Two upright pins carry a small steel door on an indoor cart. Each passes through a block on the door and a lug on the body.

- Datum: the face of the door's block where the pin goes in.
- Block and lug are each 8 mm thick, with 5.2 mm bores. At the lower hinge they touch; at the upper one they are 1 mm apart. One pin must suit both.
- The pin goes in from between the two blocks. There the door's back is 5 mm from the axis, and a stiffening bar 6 mm.
- Beyond the lug there is free space up to 23 mm from the datum.
- The pin must stay in when it points up or down, and come out for repair.
- Load: 290 N across it. The door turns 120 degrees, a few times a week.
- Yearly need: 400.

A headed pin with a clip can be taken out again and holds pointing either way. It is turned from stainless 303, which cuts well and needs no coating that the door's turning would rub off.

The head is 9 mm in diameter and 2 thick, so it clears the door's back by 0.5 mm. The shank is 4.9 mm for the 5.2 mm bores.

The clip's groove starts 18 mm below the head. The upper stack is 8 + 1 + 8 = 17 mm, which leaves 1 mm of end play; the lower leaves 2 mm. The groove is 0.8 wide on a 4 mm floor, for a DIN 6799 clip of size 4. That size is meant for shafts from 5 mm, so the shank is 0.1 mm under, but the clip holds only the pin's own weight. The pin ends at 21 mm with a 0.4 mm chamfer.

Across the 1 mm gap the load bends it. Taking 290 N between plate centres 9 mm apart gives 1.3 N m, or 113 MPa on 11.5 mm³, which the steel stands.

CAD program (FreeCAD, mm):

```python
"""Hinge pin."""

import FreeCAD as App
import Part
from FreeCAD import Vector

HINGE_PIN_D, HINGE_PIN_HEAD, HINGE_PIN_L = 4.9, (9, 2), 21
HINGE_GROOVE = (4, 18, 0.8)  # for DIN 6799 4: diameter, place below the head, width


def round_edges(part, diameter, z):
    return [e for e in part.Edges if isinstance(e.Curve, Part.Circle) and abs(2 * e.Curve.Radius - diameter) < 0.001 and abs(e.Curve.Center.z - z) < 0.001]


pin = Part.makeCylinder(HINGE_PIN_HEAD[0] / 2, HINGE_PIN_HEAD[1])
pin = pin.fuse(Part.makeCylinder(HINGE_PIN_D / 2, HINGE_PIN_L, Vector(0, 0, -HINGE_PIN_L))).removeSplitter()
pin = pin.makeChamfer(0.4, round_edges(pin, HINGE_PIN_D, -HINGE_PIN_L))

groove_base = Vector(0, 0, -HINGE_GROOVE[1] - HINGE_GROOVE[2])
groove = Part.makeCylinder(HINGE_PIN_D, HINGE_GROOVE[2], groove_base)
groove = groove.cut(Part.makeCylinder(HINGE_GROOVE[0] / 2, HINGE_GROOVE[2], groove_base))
pin = pin.cut(groove)

result = pin
Part.show(result)
```
